We need 4,000 bell shades a year for a vintage desk lamp with bulbs up to 60 W, handled at the rim and heated by the bulb. The datum is the inside face of the shade's flat neck, which is held on a ring with a 34.4 mm spigot through the neck and a 38 mm flange inside; the bulb reaches 70 mm past the datum, is 48 mm across at its widest, 46 mm past it, and must stay hidden inside the rim and come out through the mouth. The shade hangs at the end of a friction joint, so it should weigh 180 g or less.

Weight and heat call for thin metal. DC01 steel 0.61 mm thick gives about 150 g, and it spins well.

The bell widens all the way from neck to mouth, so it comes off a one-piece mandrel. It starts with a flat neck with a 34.8 mm hole for the ring, and rises through a rounded shoulder to a waist of about 42 mm radius. That leaves at least 18 mm of air around the widest part of the bulb. From there it flares to a 64 mm radius at the mouth. At 88 mm deep it hides the bulb's end by 18 mm, and a hand can reach in to change it.

Sheet this thin would have a sharp, floppy rim. The edge is therefore rolled outward through 250° into a 2.4 mm bead, which stiffens the mouth and tucks the cut edge away from fingers. Over the bead the shade is 133 mm across.

The model, in OpenSCAD:

```openscad
// Shade.

$fn = 96;

SHADE_T = 0.61;
SHADE_HOLE = 34.8;
SHADE_ROWS = [[23.5, 0, 1.5], [24, 5, 2], [38, 13.5, 25], [42, 41, 45], [62, 69, 40]];  // x, y, radius
SHADE_R = 64;
SHADE_H = 87;
SHADE_BEAD = 1.2;
SHADE_CURL = 250;
ARC_STEPS = 24;

thickness = SHADE_T;

// Points of an arc, moved to the right by offset; a left turn has radius and turn above 0.
function arc_points(start, heading, radius, turn, offset) =
    let (center = start + radius * [-sin(heading), cos(heading)])
    [for (i = [0:ARC_STEPS])
        let (a = heading + turn * i / ARC_STEPS)
        center + (radius + offset) * [sin(a), -cos(a)]];

// Arcs of the neck, the bell and the bead that is rolled round the rim; straight lines join them.
function shade_line(offset = 0) =
    let (
        points = [
            [SHADE_HOLE / 2, 0],
            for (row = SHADE_ROWS) [row[0], row[1]],
            [SHADE_R, SHADE_H]
        ],
        headings = [for (i = [0:len(points) - 2])
            let (d = points[i + 1] - points[i])
            atan2(d[1], d[0])],
        last = len(headings) - 1
    )
    concat(
        [for (i = [0:len(SHADE_ROWS) - 1])
            let (
                r = SHADE_ROWS[i][2],
                heading = headings[i],
                turn = headings[i + 1] - heading,
                setback = r * tan(abs(turn) / 2),
                start = points[i + 1] - setback * [cos(heading), sin(heading)]
            )
            each arc_points(start, heading, sign(turn) * r, turn, offset)],
        arc_points(points[last + 1], headings[last], -SHADE_BEAD, -SHADE_CURL, offset)
    );

function reversed(list) = [for (i = [len(list) - 1:-1:0]) list[i]];

module profile() {
    polygon(concat(
        [[SHADE_HOLE / 2, 0]],
        shade_line(),
        reversed(shade_line(thickness)),
        [[SHADE_HOLE / 2, -thickness]]
    ));
}

rotate_extrude($fn = 240)
    profile();
```
